This housing ends a robot's forearm and carries a tilting head with two drives. Datum: the tilt axis, x = y = 0, x toward the elbow, z from mid-width.

- Head: 100 mm wide, tilting ±115°; its nose sweeps a 135 mm radius.
- Reducer: 110 mm flange on z = 61, 90 mm spigot, twelve M4 on 100. Shaft housing: 110 mm flange on z = −61, 80 mm spigot, six M5 on 96.
- Motors, on sliding plates held by three M5 and four M5: 80 mm square, 125 long, at x = 218.7, facing +z from z = 56; 60 square, 114 long, at x = 293.5, y = −12, facing −z from z = −61.
- Arm joint at x = 345: 96 mm spigot, four M10 at 80 (z) by 96 (y), a 6 mm dowel at y = −56, z = 0. The motors' four cables come in through its middle.
- Zero pin: 6 mm, through the cheek on the −z side into the head, at x = 70, y = 0. An M10 × 1 taper plug shuts its hole.
- Belt covers on z = ±81, five M5 each. They are hollow: the pulleys stand out into them, to z = ±91.5.
- Tilting torque 178 N m; about 800 N m at the arm joint.
- Dusty shop. Weight counts. 300 a year.

A fork at one end and a closed motor room at the other, light and hollow: that is a sand casting in A356, with two cores. It is about 419 mm long, and 146 high at the cover faces.

The slot is 106 mm wide, 3 mm clear of the head on each side, and ends at x = 164. At ±115° the nose reaches back only to x = 86, 78 mm short of that end. The cheeks are 8 mm thick, enough for M4 and M5 threads right through. Both sides have windows, so each motor goes in from its own side and its belt runs outside the cheek, in a pocket under the cover.

The arm joint gets an 18 mm end wall. Its M10 screws each carry about 800/0.08/2 = 5 kN, little for that length of thread in aluminium.

All seats are milled from the two sides and the rear, with 2 mm of stock on the main faces.

CAD program (CadQuery, mm):

```python
"""Wrist housing."""

import math
import cadquery as cq

DRILL_POINT = 140
REAM_STOCK, REAM_RUN = 0.2, 0.6


def polar(radius, angle):
    return radius * math.cos(math.radians(angle)), radius * math.sin(math.radians(angle))


def circle(pcd, count, start=0):
    return [polar(pcd / 2, start + 360 * k / count) for k in range(count)]


def grid(dx, dy, x=0, y=0):
    return [(x + sx * dx / 2, y + sy * dy / 2) for sx, sy in ((1, 1), (-1, 1), (-1, -1), (1, -1))]


def frame(x0, x1, y0, y1, radius=0):
    return [(x0, y0, radius), (x1, y0, radius), (x1, y1, radius), (x0, y1, radius)]


def oblong(width, height, radius=0, x=0, y=0):
    return frame(x - width / 2, x + width / 2, y - height / 2, y + height / 2, radius)


def up(z, x=0, y=0):
    return cq.Plane((x, y, z), (1, 0, 0), (0, 0, 1))


def down(z, x=0, y=0):
    return cq.Plane((x, y, z), (1, 0, 0), (0, 0, -1))


DRAFT = 1.5
FINE_STOCK = 2
WRIST_R, WRIST_REAR, WRIST_SIDE = 73, 345, 81
SLOT_SIDE, SLOT_END = 53, 164
WRIST_PADS, WRIST_PAD, WRIST_PAD_H = (212, 292), (26, 52), 4
COVER_SCREW_OUT, COVER_SCREW_X = 64, (85, 260)
MOTOR_SHAFT = 35
PLUG_SIZE = 10
PLUG_PITCH = 1
PLUG_THREAD = 11
PULLEY_PROUD = 0.5  # a pulley stands this far beyond its shaft, so that the end screw clamps it
LARGE_EARS, SMALL_EARS = [(-20, -52), (20, -52), (20, 52)], [(-14, -40), (14, -40), (14, 57), (-14, 57)]
SMALL_PIN = 6
ADAPTER_SPIGOT = (96, 4)
WRIST_RIM, WRIST_BOSS, WEB_FACE, POCKET_FLOOR, WRIST_END_WALL = 8, 13, 61, 63, 18
MOTOR_ROOM = frame(SLOT_END + WRIST_RIM, WRIST_REAR - WRIST_END_WALL, WRIST_RIM - WRIST_R, WRIST_R - WRIST_RIM, 6)
MOTOR_ROOM_SIDE, WRIST_CABLE_HOLE = 46, 84
MOTOR_WINDOW = [(174, -44, 3), (327, -44, 3), (327, 39, 3), (264, 39, 2), (264, 44, 2), (230, 44, 3), (230, 61, 3), (189, 61, 3), (189, 44, 3), (174, 44, 3)]
WRIST_END = cq.Plane((WRIST_REAR, 0, 0), (0, 0, 1), (1, 0, 0))
SIDES = (up(0), down(0))
COVER_SPOTS = [(-COVER_SCREW_OUT, 0)] + [(x, y) for x in COVER_SCREW_X for y in (COVER_SCREW_OUT, -COVER_SCREW_OUT)]
REDUCER_SPIGOT, REDUCER_INPUT = 90, 30
BEVEL_SPIGOT = 80
CHEEK_BORES = list(zip(SIDES, (REDUCER_SPIGOT, BEVEL_SPIGOT)))
BELT_PLANE = WEB_FACE + REDUCER_INPUT + PULLEY_PROUD  # the outer face of the wrist's pulleys
MOUNT_5_Z = BELT_PLANE - PULLEY_PROUD - MOTOR_SHAFT
MOUNT_5 = up(MOUNT_5_Z, 218.7)  # the centres suit belts of 580 and 730
MOUNT_6 = cq.Plane((293.5, -12, -WEB_FACE), (-1, 0, 0), (0, 0, -1))
PLATE_SEAT_5 = [(-33, -62, 5), (31, -62, 5), (45, -42, 5), (45, 42, 5), (31, 62, 5), (-33, 62, 5), (-45, 42, 5), (-45, -42, 5)]
PLATE_SEAT_6 = [(-27, -50, 5), (24, -50, 5), (35, -31, 5), (35, 52, 5), (25, 66, 5), (-27, 66, 5), (-32.5, 52, 5), (-32.5, -31, 5)]
TILT_ZERO_AT = [(70, 0)]
ZERO_BOSS = 20
ZERO_BOSS_TOP = 78


def outline(corners, at, z=0):
    """A closed outline through (x, y) or (x, y, radius), drawn z above `at`."""
    points, bends = [cq.Vector(c[0], c[1], 0) for c in corners], []
    for k, p in enumerate(points):
        radius = corners[k][2]
        if not radius:
            bends.append((p,))
            continue
        a, b = (points[k - 1] - p).normalized(), (points[(k + 1) % len(points)] - p).normalized()
        half = math.acos(max(-1, min(1, a.dot(b)))) / 2
        leg = radius / math.tan(half)
        bends.append((p + a * leg, p + (a + b).normalized() * (radius / math.sin(half) - radius), p + b * leg))
    last = bends[0][-1]
    sketch = cq.Workplane(at).workplane(offset=z).moveTo(last.x, last.y)
    for bend in bends[1:] + bends[:1]:
        if (bend[0] - last).Length > 1e-6:
            sketch = sketch.lineTo(bend[0].x, bend[0].y)
        if len(bend) > 1:
            sketch = sketch.threePointArc((bend[1].x, bend[1].y), (bend[2].x, bend[2].y))
        last = bend[-1]
    return sketch.close()


def turned(profile, at, spots=((0, 0),)):
    """A profile of (radius, z), revolved about the z of `at` at each spot."""
    tool = cq.Workplane("XZ").polyline(profile).close().revolve(360, (0, 0, 0), (0, 1, 0)).val()
    return cq.Workplane(at).pushPoints(list(spots)).eachpoint(lambda loc: tool.moved(loc), True)


def boss(d, z0, z1, at, spots):
    """Drafted cylinders from z0 to z1; they widen toward z0."""
    foot = d / 2 + (z1 - z0) * math.tan(math.radians(DRAFT))
    return cq.Workplane(at).workplane(offset=z0).pushPoints(spots).circle(foot).extrude(z1 - z0, taper=DRAFT)


def bore(at, d, top, floor, lead=1):
    """A round seat about the z of `at`, from its mouth at `top` down to `floor`, with a lead-in chamfer."""
    r = d / 2
    return turned([(0, floor), (r, floor), (r, top - lead), (r + lead, top), (0, top)], at)


def drilled(at, spots, d, depth):
    """Through holes at `spots` of `at`, along its -z."""
    return cq.Workplane(at).pushPoints(spots).circle(d / 2).extrude(-depth)


def blind(at, spots, d, depth, pilot, pilot_depth):
    """Blind holes at `spots` of `at`, along its -z, with the deeper hole of the drill that goes first."""
    tip = pilot / 2 / math.tan(math.radians(DRILL_POINT / 2))
    return turned([(0, 0), (d / 2, 0), (d / 2, -depth), (pilot / 2, -depth), (pilot / 2, -pilot_depth), (0, -pilot_depth - tip)], at, spots)


def tapped(at, spots, d, pitch, depth):
    return blind(at, spots, d, depth, d - pitch, depth + 3 * pitch)


def reamed(at, spots, d, depth):
    return blind(at, spots, d, depth, d - REAM_STOCK, depth + REAM_RUN)


def wrist_outline(inset=0, rear=0, corner=0):
    r = WRIST_R - inset
    return [(-r, -r, r), (WRIST_REAR - rear, -r, corner), (WRIST_REAR - rear, r, corner), (-r, r, r)]


def wrist_body():
    body = cq.Workplane("XY")
    for side in SIDES:
        half = outline(wrist_outline(-1.4, -1.5 - FINE_STOCK), side).extrude(WRIST_SIDE + FINE_STOCK, taper=1)
        body = body.union(half) if body.vals() and isinstance(body.val(), cq.Shape) else half
        for x in WRIST_PADS:
            pad = oblong(WRIST_PAD[0], 2 * (WRIST_R + WRIST_PAD_H + 1), 3, x)
            body = body.union(outline(pad, side).extrude(WRIST_PAD[1] / 2, taper=3))
    return body.cut(outline(frame(-2 * WRIST_R, SLOT_END, -SLOT_SIDE, SLOT_SIDE, 10), "XZ", -100).extrude(200))


def wrist_room():
    room = outline(MOTOR_ROOM, "XY", -MOTOR_ROOM_SIDE).extrude(2 * MOTOR_ROOM_SIDE)
    room = room.union(outline(MOTOR_WINDOW, "XY", -POCKET_FLOOR).extrude(2 * POCKET_FLOOR))
    room = room.union(
        cq.Workplane(WRIST_END).workplane(offset=-WRIST_END_WALL - 1)
        .circle(WRIST_CABLE_HOLE / 2).extrude(WRIST_END_WALL + 1 + 2 * FINE_STOCK)
    )
    for side, d in CHEEK_BORES:
        room = room.union(cq.Workplane(side).workplane(offset=SLOT_SIDE).circle(d / 2 - FINE_STOCK).extrude(POCKET_FLOOR - SLOT_SIDE))
    return room


def wrist_casting():
    casting = wrist_body()
    top = WRIST_SIDE + FINE_STOCK
    for side in SIDES:
        # each pocket narrows from the rim toward its floor
        pocket = outline(wrist_outline(WRIST_RIM - 0.6, WRIST_END_WALL - 2, 6), side, -top)
        casting = casting.cut(pocket.extrude(top - POCKET_FLOOR, taper=DRAFT))
    for side in SIDES:
        casting = casting.union(boss(WRIST_BOSS, POCKET_FLOOR - 1, top, side, COVER_SPOTS))
    casting = casting.union(boss(ZERO_BOSS, POCKET_FLOOR - 1, ZERO_BOSS_TOP, SIDES[1], TILT_ZERO_AT))
    return casting.cut(wrist_room())


part = wrist_casting()

# rims, cheeks and cover screws
for side, d in CHEEK_BORES:
    rim = frame(-WRIST_R - 5, WRIST_REAR + 10, -WRIST_R - 5, WRIST_R + 5)
    part = part.cut(outline(rim, side, WRIST_SIDE).extrude(FINE_STOCK))
    part = part.cut(cq.Workplane(side).workplane(offset=WEB_FACE).circle(112 / 2).extrude(POCKET_FLOOR - WEB_FACE))
    part = part.cut(bore(side, d, WEB_FACE, SLOT_SIDE, 0.5))
for face in (up(WRIST_SIDE), down(-WRIST_SIDE)):
    part = part.cut(tapped(face, COVER_SPOTS, 5, 0.8, 12))

# motor plates
part = part.cut(outline(PLATE_SEAT_5, MOUNT_5).extrude(8))
part = part.cut(outline(PLATE_SEAT_6, MOUNT_6).extrude(3))
part = part.cut(drilled(MOUNT_5, LARGE_EARS, 5, MOUNT_5_Z - MOTOR_ROOM_SIDE))
part = part.cut(drilled(MOUNT_6, SMALL_EARS, 5, WEB_FACE - MOTOR_ROOM_SIDE))

# reducer case, bevel flange and zero pin
part = part.cut(drilled(up(WEB_FACE), circle(100, 12, 15), 4, WEB_FACE - SLOT_SIDE))
part = part.cut(drilled(down(-WEB_FACE), circle(96, 6, 30), 5, WEB_FACE - SLOT_SIDE))
part = part.cut(tapped(down(-ZERO_BOSS_TOP), TILT_ZERO_AT, PLUG_SIZE, PLUG_PITCH, PLUG_THREAD))
part = part.cut(drilled(down(-ZERO_BOSS_TOP), TILT_ZERO_AT, SMALL_PIN, ZERO_BOSS_TOP - SLOT_SIDE))

# joint with the forearm
part = part.cut(outline(oblong(2 * WRIST_SIDE + 10, 2 * WRIST_R + 10), WRIST_END).extrude(2 * FINE_STOCK))
part = part.cut(bore(WRIST_END, ADAPTER_SPIGOT[0], 0, -ADAPTER_SPIGOT[1] - 1))
part = part.cut(drilled(WRIST_END, grid(80, 96), 10, WRIST_END_WALL))
part = part.cut(reamed(WRIST_END, [(0, 56)], 6, 8))

result = part
```
